- Turns the crank shaft that lifts a parcel tray. A small pinion drives it.
- Datum: middle of the crank shaft's length, x along the shaft.
- Pinion: 18 teeth, module 1.5, 20° pressure angle, x -33 to -21, at a centre distance of 47.25 mm.
- Shaft: 11.96 mm, cross drilled for a 4 x 24 mm spring pin at x -16.
- Shaft bushes: their inner ends stand at x ±34.
- Torque at the shaft: 7 N m rated, 12 N m peak, in both directions. It swings 171° and back at up to 60 rpm, so the same teeth always work.
- Greased, -10 to 55 °C.
- 3,000 a year.

The centre distance fixes the teeth: 2 × 47.25 / 1.5 - 18 = 45, a ratio of 2.5. The pitch circle is 67.5 mm and the tip 70.5 mm.

Only part of the rim ever works, and it takes a reversing load, so the gear is hobbed from 42CrMo4. At peak torque the tooth force is 12 / 0.03375 = 356 N. On a 10 mm face that bends the tooth root with about 356 / (10 × 1.5 × 0.4) = 59 MPa. The face is 2 mm narrower than the pinion's, so small errors along the shaft do not shorten the contact. The teeth are thinned by 0.12 mm for backlash.

A 24 mm hub extends the gear to 22 mm and puts the pin beside the teeth. The pin is as long as the hub is wide. It sees 12 / 0.012 = 1,000 N at each side of the shaft, and cannot slip as a set screw could.

CAD program (CadQuery, mm):

```python
"""Gear wheel; z = 0 is its toothed end, at x -32 on the crank shaft, and z runs toward +x."""

from math import acos, cos, degrees, radians, sin, tan
import cadquery as cq

MODULE = 1.5
GEAR_TEETH = 45
BACKLASH = 0.12
GEAR_W = 10
GEAR_L = 22
GEAR_HUB = 24
GEAR_PIN_Z = 16
SHAFT_D = 12


def polar(length, angle):
    return length * cos(radians(angle)), length * sin(radians(angle))


def turned(profile):
    """A solid of revolution about z from its outline (diameter, z)."""
    return (
        cq.Workplane("XZ")
        .polyline([(d / 2, z) for d, z in profile])
        .close()
        .revolve(360, (0, 0, 0), (0, 1, 0))
    )


def gear_outline(teeth):
    """Involute teeth of 20 degrees, the first on +x."""
    pitch = MODULE * teeth / 2
    base, root, tip = pitch * cos(radians(20)), pitch - 1.25 * MODULE, pitch + MODULE
    involute = lambda r: degrees(tan(acos(base / r)) - acos(base / r))
    half = lambda r: 90 / teeth - degrees(BACKLASH / 2 / pitch) + involute(pitch) - involute(max(r, base))
    radii = [root + (tip - root) * k / 6 for k in range(7)]
    outline = cq.Workplane("XY").moveTo(*polar(root, -half(root)))
    for turn in (360 * k / teeth for k in range(teeth)):
        rising = [polar(r, turn - half(r)) for r in radii]
        falling = [polar(r, turn + half(r)) for r in reversed(radii)]
        outline = (
            outline.spline(rising[1:], includeCurrent=True)
            .lineTo(*falling[0])
            .spline(falling[1:], includeCurrent=True)
            .lineTo(*polar(root, turn + 360 / teeth - half(root)))
        )
    return outline.close()


def bore(d, length):
    """A bore with a lead-in at each end."""
    return turned([(0, 0), (d + 0.8, 0), (d, 0.4), (d, length - 0.4), (d + 0.8, length), (0, length)])


hub = cq.Workplane("XY").circle(GEAR_HUB / 2).extrude(GEAR_L)
pin_hole = cq.Workplane("XZ").center(0, GEAR_PIN_Z).circle(2).extrude(GEAR_HUB, both=True)

result = (
    gear_outline(GEAR_TEETH)
    .extrude(GEAR_W)
    .union(hub)
    .cut(bore(SHAFT_D, GEAR_L))
    .cut(pin_hole)
)
```
